A load deck bolts down onto two hull rails, and this piece is the rail's half of each bolted joint. Eight per vehicle, 800 a year.

Take the rail's outer side and top as datum. The rail is a tube, 60 wide and 90 high, with a 2 mm wall. A deck rib 30 wide rests on its top beside each lug. The deck carries a threaded block, 40 square and 12 thick, whose underside is level with the rail's top and whose M12 thread is centred 25 mm out from the rail's side. An M12 x 25 bolt comes up from below with a 24 mm washer, 2.5 thick.

Deck and hull are separate weldments, so expect the threads to be up to 2 mm off in any direction. With a loaded foot at the deck's edge, one joint takes 1.8 kN downward. Hands and cables pass beneath.

The piece is a short cantilever off the rail, so its root decides the thickness. 1.8 kN at 25 mm is 45 N m. A plate 50 wide and 8 thick has 533 mm³, which gives 84 MPa, and a bump that doubles it stays below S235's 235.

The rail's 2 mm wall could not take that moment. Even 100 mm of its side and top together have only 133 mm³, which gives 338 MPa. The deck's rib spares it: resting on the rail, it puts the 1.8 kN straight down into the side wall, and over 30 x 2 mm that is 30 MPa. So neither the lug nor its top weld may stand proud of the rail, or they would lift the rib off.

The hole is 16 mm, which leaves 2 mm round an M12 bolt and takes up the scatter of the two weldments without reaming. The 24 mm washer still covers it. Through washer and lug, the bolt has 14.5 mm left, enough to fill the 12 mm thread.

I laser-cut it 50 square, with its top flush with the rail. The two outer corners are rounded to 12 where hands pass; the inner edge stays straight for its weld. The laser leaves the lower edges sharp, over hands and cables, so I break them by 0.5 mm on the three free sides before the lug is welded on.

The model, in FreeCAD:

```python
"""Rail lug, its hole about z. The rail's outer side lies on x = -25, the rail's top on z = 8."""

import FreeCAD as App
import Part
from FreeCAD import Vector

LUG = 50
LUG_T = 8
LUG_HOLE = 16
EDGE_BREAK = 0.5  # of the lower edges, over hands and cables

lug = Part.makeBox(LUG, LUG, LUG_T, Vector(-LUG / 2, -LUG / 2, 0))
corners = [
    e for e in lug.Edges
    if abs(e.CenterOfMass.x - LUG / 2) < 0.01 and abs(e.CenterOfMass.z - LUG_T / 2) < 0.01
    and abs(abs(e.CenterOfMass.y) - LUG / 2) < 0.01
]
lug = lug.makeFillet(12, corners)

lower = [
    e for e in lug.Edges
    if abs(e.CenterOfMass.z) < 0.01 and e.CenterOfMass.x > -LUG / 2 + 0.01
]
lug = lug.makeChamfer(EDGE_BREAK, lower)  # all but the welded edge

lug = lug.cut(Part.makeCylinder(LUG_HOLE / 2, LUG_T + 2, Vector(0, 0, -1)))

result = lug
Part.show(result)
```
